A machine's sheet-metal control column stands proud of the frame so that it lines up with the sliding gate beside it. This part bridges the gap at each fixing point.

The frame posts are 50 mm square tubes with a 6 mm wall and M6 threads. The column's 2 mm sheet has its inner face 59 mm in front of them. One column has four such points, spaced 95 mm across and 440 mm up, and with its controls weighs about 20 kg. People lean on it. The machine has a column on either side, which brings the yearly number to 480.

With a 59 mm gap, a screw alone would bend and the sheet would be pulled in. A sleeve round the screw turns the joint into a solid stack: sheet, sleeve, post.

- Length is 59 mm, exactly the gap, so the column's face lines up with the gate.
- The bore is 6.6 mm for an M6 screw. A 70 mm screw then reaches 70 − 2 − 59 = 9 mm, right through the post's 6 mm wall.
- The outside is 20 mm, which gives a steady foot on both faces. Inside the chamfers 238 mm² remain, which take a screw tension of about 9 kN at 38 MPa, low for 6061-T6.

Aluminium bar turns quickly and needs no coating indoors. The 0.5 mm chamfers keep burrs off the painted sheet.

CAD program (FreeCAD, mm):

```python
"""Column spacer."""

import FreeCAD as App
import Part
from FreeCAD import Vector

CLEAR = {3: 3.4, 4: 4.5, 5: 5.5, 6: 6.6, 8: 9, 10: 11, 12: 13.5, 16: 17.5, 20: 22}  # ISO 273
RAIL = {  # ISO 12090-1 profile rails and their narrow blocks
    25: dict(w=23, h=22, top=36, gap=5.5, wide=48, long=84, holes=35, m=6, deep=11, screw=6, sink=(11, 9)),
    35: dict(w=34, h=29, top=48, gap=7.5, wide=70, long=112, holes=50, m=8, deep=13, screw=8, sink=(14, 12)),
    45: dict(w=45, h=38, top=60, gap=9.5, wide=86, long=139, holes=60, m=10, deep=17, screw=12, sink=(20, 17)),
}
SHEET = 2
SIDE = 750  # inner face of the side covers
SKIN = SIDE + SHEET
GATE_PLATE_T = 21
GATE_Y = SKIN + RAIL[25]["top"] + GATE_PLATE_T + SHEET


def sleeve(outer, inner, length, edge=1, z=0):
    base = Vector(0, 0, z)
    body = Part.makeCylinder(outer / 2, length, base).cut(Part.makeCylinder(inner / 2, length, base))
    rims = [e for e in body.Edges if isinstance(e.Curve, Part.Circle)]
    return body.makeChamfer(edge, rims)


spacer = sleeve(20, CLEAR[6], GATE_Y - SHEET - SIDE, 0.5)

result = spacer
Part.show(result)
```
